Customers change a gripper's fingers; this part joins a finger to a jaw. Sizes in mm, forward from the jaw's rear screw and inward from the jaw's end face.
- Jaw: M3 threads at 0 and 6. Two 2 mm pins at 0.3, 8 apart, stand 1.8 out of the face. The jaw's rear edge is 3 behind the datum, its front edge 8.6 forward.
- Gripper head: 0.5 inward of the jaw's face, reaching 8.1 forward.
- Finger: block 12.35 wide from 9.6 to 23.8, with its back 8 inward. M3 threads at 12 and 19.8. It must be held square and allow slight alignment.
- Load: 60 N outward at 43.8.
- Moves with the jaw, so mass counts.
- Two per gripper, 2,000 a year.

The part has to reach round the head's corner, so its profile is stepped: a 6 mm plate on the jaw, a thick middle, and a thinner nose over the finger's front screw. It is 16 mm wide, which leaves 1.75 mm on each side of the finger's groove.

7075-T6 keeps the moving mass low and is strong enough. At the forward jaw screw, the plate's weakest section, 60 N at 38 mm gives about 37 MPa. The same load pulls the forward jaw screw with about 280 N, well under an M3's preload of some 1,800 N.

A groove 12.5 mm wide and 1.3 mm deep keeps the finger square, with 0.15 mm of play for alignment. The three rear screws share one slot 6.4 mm wide and 3.1 mm deep, milled in one pass, and their heads lie below the surface. The pin holes are 2.03 mm, so the pins stay in the jaw when the bracket comes off.

CAD program (CadQuery, mm):

```python
"""Finger bracket.

x runs to the rear and y outward from the gripper's middle: the jaw's rear screw is at x = -8.2, its end face at y = 19.
"""

from math import radians, tan
import cadquery as cq

EDGE = 0.3
FINE_EDGE = 0.2
CUTTER_R = 0.762
DRILL_POINT = 140
M3_CLEAR = 3.4
SLOT_FLOOR = 5.2
SLOT_DEPTH = 6.6
JAW_END = 19
DOWEL_D = 2
DOWEL_PITCH = 8
DOWEL_PLAY, DOWEL_HOLE_DEPTH = 0.03, 2.3  # the bracket's holes are wider, so that the pins stay in the jaw when it is taken off
DOWEL_X = -(SLOT_FLOOR + SLOT_DEPTH / 2)
BRACKET_THICKNESS, BRACKET_CHAMFER, BRACKET_R = 16, 1.7, CUTTER_R
BRACKET_REAR, BRACKET_INNER_STEP, BRACKET_OUTER_STEP, BRACKET_FRONT = -4.4, -17.6, -24, -32
BRACKET_OUTER, BRACKET_MIDDLE, BRACKET_INNER = 25, 16.3, 9.7
SCREW_X, SCREW_PITCH, TIP_SCREW_X = -8.2, 6, -28
SCREW_BORE_D, SCREW_BORE_DEPTH = 6.4, 3.1
ROW_X = [SCREW_X - k * SCREW_PITCH for k in range(3)]
FINGER_SEAT = 11
FINGER_THICKNESS = 12.5


def facing_side(y, side=1):
    """The workplane at y whose normal is side * y; its first axis is x."""
    return cq.Workplane(cq.Plane(origin=(0, y, 0), xDir=(1, 0, 0), normal=(0, side, 0)))


def drilled(d, depth, point=DRILL_POINT):
    """A blind hole down from z = 0, ending in the drill's point."""
    tip = -depth - d / 2 / tan(radians(point / 2))
    return (
        cq.Workplane("XZ")
        .polyline([(0, 0), (0, tip), (d / 2, -depth), (d / 2, 0)])
        .close()
        .revolve(360, (0, 0), (0, 1))
        .val()
    )


def circles_at(part, y, diameter):
    """The round edges of that diameter which lie at that y."""
    return part.edges("%CIRCLE").filter(
        lambda edge: abs(edge.Center().y - y) < 0.01 and abs(2 * edge.radius() - diameter) < 0.005
    )


bracket = (
    cq.Workplane("XY")
    .workplane(offset=-BRACKET_THICKNESS / 2)
    .polyline([
        (BRACKET_REAR, JAW_END), (BRACKET_REAR, BRACKET_OUTER), (BRACKET_OUTER_STEP, BRACKET_OUTER), (BRACKET_OUTER_STEP, BRACKET_MIDDLE),
        (BRACKET_FRONT, BRACKET_MIDDLE), (BRACKET_FRONT, BRACKET_INNER), (BRACKET_INNER_STEP, BRACKET_INNER), (BRACKET_INNER_STEP, JAW_END),
    ])
    .close()
    .extrude(BRACKET_THICKNESS)
    .edges(
        cq.selectors.NearestToPointSelector((BRACKET_OUTER_STEP, BRACKET_MIDDLE, 0))
        + cq.selectors.NearestToPointSelector((BRACKET_INNER_STEP, JAW_END, 0))
    )
    .fillet(BRACKET_R)
    .edges("|Y and (<X or >X)")
    .chamfer(BRACKET_CHAMFER)
)

# broken edges round the outer face and the forward step
bracket = bracket.edges().filter(
    lambda edge: abs(edge.Center().y - BRACKET_OUTER) < 0.01
    or (abs(edge.Center().y - BRACKET_MIDDLE) < 0.01 and edge.Center().x < BRACKET_OUTER_STEP - 2 * BRACKET_R)
).chamfer(FINE_EDGE)

# groove that locates the finger
bracket = (
    bracket.copyWorkplane(facing_side(FINGER_SEAT, -1))
    .center((BRACKET_FRONT + BRACKET_INNER_STEP) / 2, 0)
    .rect(BRACKET_INNER_STEP - BRACKET_FRONT, FINGER_THICKNESS)
    .cutBlind(FINGER_SEAT - BRACKET_INNER)
    .edges("|X and <Y")
    .filter(lambda edge: abs(edge.Center().z) < FINGER_THICKNESS / 2 + 0.01)
    .chamfer(EDGE)
)

# three screws in a common slot, one in the forward step, and the jaw's dowels
bracket = (
    bracket.copyWorkplane(facing_side(BRACKET_OUTER))
    .center(ROW_X[1], 0)
    .slot2D(2 * SCREW_PITCH + SCREW_BORE_D, SCREW_BORE_D)
    .cutBlind(-SCREW_BORE_DEPTH)
    .copyWorkplane(facing_side(BRACKET_OUTER))
    .pushPoints([(x, 0) for x in ROW_X])
    .hole(M3_CLEAR)
    .copyWorkplane(facing_side(BRACKET_MIDDLE))
    .pushPoints([(TIP_SCREW_X, 0)])
    .cboreHole(M3_CLEAR, SCREW_BORE_D, SCREW_BORE_DEPTH)
)
dowel_hole = drilled(DOWEL_D + DOWEL_PLAY, DOWEL_HOLE_DEPTH)
bracket = bracket.cut(
    facing_side(JAW_END, -1)
    .pushPoints([(DOWEL_X, -DOWEL_PITCH / 2), (DOWEL_X, DOWEL_PITCH / 2)])
    .eachpoint(lambda loc: dowel_hole.moved(loc), useLocalCoordinates=True)
)
bracket = circles_at(bracket, JAW_END, DOWEL_D + DOWEL_PLAY).chamfer(EDGE)

result = bracket
```
